This is the top of a centrifuge's case, around the opening to the rotor; 4,000 a year. Datum: rotor axis, bench at z 0; mm.

- Body: joint at z 192, 276 wide, rear y 152, front arc R875 to y −141.5. Its 3 thick top has slots 3 × 17, rear ends at (±90, −112) and (±56, 141). The deck must come off for repair by sliding 6 forward.
- Bowl: inside radius 128, rim top z 215.6; 5 thick foam on it, to be squeezed to 3.4.
- A 141 mm rotor lifts out.
- Lid seal: bead to radius 79.5 stands at z 219.5; lip touches z 222 at radius 83.
- Lid arms, 2.5 thick, at x ±104, pivot at y 143, z 210, and sweep up to 30 ahead.
- Hinge leaves: 3.5 tapping screws from below at (±88, 121) and (±88, 134), seats at z 198.
- Forced open, each arm pushes up with 150 N near y 104, z 219.
- Lid switch M14 at (−120, 111).
- Spray must drip into the bowl.

Hooks, bosses and ribs all belong to one cover, so it is an injection moulding in flame-retardant ABS, 3 mm thick with 1 degree of draft on its skirt.

The mouth is 148 mm across, which leaves 3.5 mm around the rotor. A rebate 2.5 mm deep seats the seal's bead, while the top face takes its lip.

Four hooks pass through the body's slots and catch under its top as the deck slides back. A ramp in each mouth draws the deck down on the foam; small slides in the mould form these mouths.

A thin ring under the top, 121 mm in radius, sheds spray into the bowl. Even 6 mm forward it stays 1 mm inside the bowl's wall, so it doesn't block removal.

Each arm has a 4.5 mm wide slot. Ribs 2 mm thick and 13 mm deep stand beside and ahead of it, and back the spot where the arm's 150 N arrives. Cored bosses take the hinge screws.

The part in build123d (millimetres):

```python
"""Deck."""

from math import radians, tan
from build123d import *

HALF_W, REAR, FRONT, BOW_R, CORNER_R = 138, 152, 141.5, 875, 8
SEAM = 192
DECK_Z = 222
WALL = 3
DRAFT = 1
BODY_DRAFT = 0.6
EDGE_R = 3
HOOKS = [(s * x, y) for s in (-1, 1) for x, y in ((90, -112), (56, 141))]  # rear ends of the slots that the deck hooks into
HOOK = (2.4, 16)
HOOK_Z = 184
DECK_SLIDE = 6
MOUTH_R, REBATE_R, REBATE_Z = 74, 80, 219.5
DRIP_Z = 213
SWITCH_AT = (-120, 111)
SWITCH_D = 14
LID_BOSS_R, LID_PILOT = 4, 2.8  # for 3.5 tapping screws
ARM_X = 104
ARM_T = 2.5
PIN_Y = 143
PIN_Z = 210
EYE_R, NECK_R, TAIL = 5, (16, 30), 40
STOP_RIB = 38
LEAF_Z = -12
LEAF_X = -16
LEAF_HOLES = (-22, -9)
BOWL_R = 128
LEAN = tan(radians(BODY_DRAFT))
UNDER = DECK_Z - WALL
MOUTH_Z = REBATE_Z - WALL
LEAF_SCREWS = [(s * (ARM_X + LEAF_X), PIN_Y + y) for s in (-1, 1) for y in LEAF_HOLES]


def outline(*corners):
    """A polygon; a third number rounds its corner."""
    with BuildSketch() as sketch:
        Polygon(*[c[:2] for c in corners], align=None)
        for x, y, *radius in corners:
            if radius:
                fillet(sketch.vertices().sort_by_distance((x, y, 0))[0], radius[0])
    return sketch.sketch


def turned(*corners):
    """A half section of (r, z) corners, revolved about z."""
    with BuildPart() as part:
        revolve(Plane.XZ * outline(*corners), Axis.Z)
    return part.part


def boss(r, height, pilot):
    """A cored screw boss with draft, standing on its free end."""
    return turned((pilot / 2, 0), (r, 0), (r + height * LEAN, height), (pilot / 2 - height * LEAN, height))


def plan(inset, front=FRONT, radius=BOW_R):
    """The case seen from above."""
    with BuildSketch() as sketch:
        with Locations((0, radius - front)):
            Circle(radius - inset)
        with Locations((0, REAR - inset)):
            Rectangle(2 * (HALF_W - inset), 400, align=(Align.CENTER, Align.MAX), mode=Mode.INTERSECT)
        fillet(sketch.vertices(), max(CORNER_R - inset, 2))
    return sketch.sketch


def deck_form(inset):
    with BuildPart() as part:
        extrude(Pos(0, 0, SEAM) * plan(inset), DECK_Z - inset - SEAM, taper=DRAFT)
        fillet(part.edges().group_by(Axis.Z)[-1], max(EDGE_R - inset, 1))
    return part.part


def hook_notch():
    """The mouth of a hook from the side; its ramp draws the deck down on the gasket."""
    jaw = SEAM - WALL - 0.05
    return Plane.YZ * outline((-0.3, jaw, 0.5), (3, jaw), (DECK_SLIDE, jaw - 1.8), (DECK_SLIDE, SEAM), (-0.3, SEAM, 0.5))


with BuildPart() as deck:
    add(deck_form(0))
    add(deck_form(WALL), mode=Mode.SUBTRACT)
    add(turned((0, MOUTH_Z), (REBATE_R + 1, MOUTH_Z, 2), (REBATE_R + 3, UNDER + 1), (0, UNDER + 1)))
    add(turned((0, MOUTH_Z), (MOUTH_R, MOUTH_Z), (MOUTH_R + 0.1, REBATE_Z, 0.6), (REBATE_R - 1, REBATE_Z, 1), (REBATE_R + 0.5, DECK_Z + 1), (0, DECK_Z + 1)), mode=Mode.SUBTRACT)
    with Locations((0, 0, DRIP_Z)):  # ring from which spray drips into the bowl
        add(boss(BOWL_R - DECK_SLIDE - 1, UNDER - DRIP_Z, 2 * (BOWL_R - DECK_SLIDE - 2.7)))
    with Locations([(x, y, PIN_Z + LEAF_Z) for x, y in LEAF_SCREWS]):
        add(boss(LID_BOSS_R, UNDER - PIN_Z - LEAF_Z, LID_PILOT))
    with BuildSketch(Plane.XY.offset(UNDER + 1)):  # ribs that back the lid's stop
        with Locations([(s * (HALF_W - 2 - STOP_RIB / 2), PIN_Y - TAIL - 3) for s in (-1, 1)]):
            Rectangle(STOP_RIB, 2)
        with Locations([(s * ARM_X + x, PIN_Y - TAIL - 3) for s in (-1, 1) for x in (-4, 4)]):
            Rectangle(2, 28, align=(Align.CENTER, Align.MIN))
    extrude(amount=-14, taper=DRAFT)
    with BuildSketch(Plane.XY.offset(UNDER)):
        with Locations([(x, y - 2.5) for x, y in HOOKS]):
            Rectangle(*HOOK)
    extrude(amount=HOOK_Z - UNDER, taper=BODY_DRAFT)
    for x, y in HOOKS:
        extrude(Pos(x, y) * hook_notch(), HOOK[0], both=True, mode=Mode.SUBTRACT)
    with BuildSketch(Plane.XY.offset(UNDER)):
        with Locations([(s * ARM_X, PIN_Y + (EYE_R - NECK_R[1]) / 2 - 0.4) for s in (-1, 1)]):
            Rectangle(ARM_T + 2, NECK_R[1] + EYE_R + 1.6)
        with Locations(SWITCH_AT):
            Circle(SWITCH_D / 2 + 0.1)
    extrude(amount=WALL, mode=Mode.SUBTRACT)

result = deck.part
```
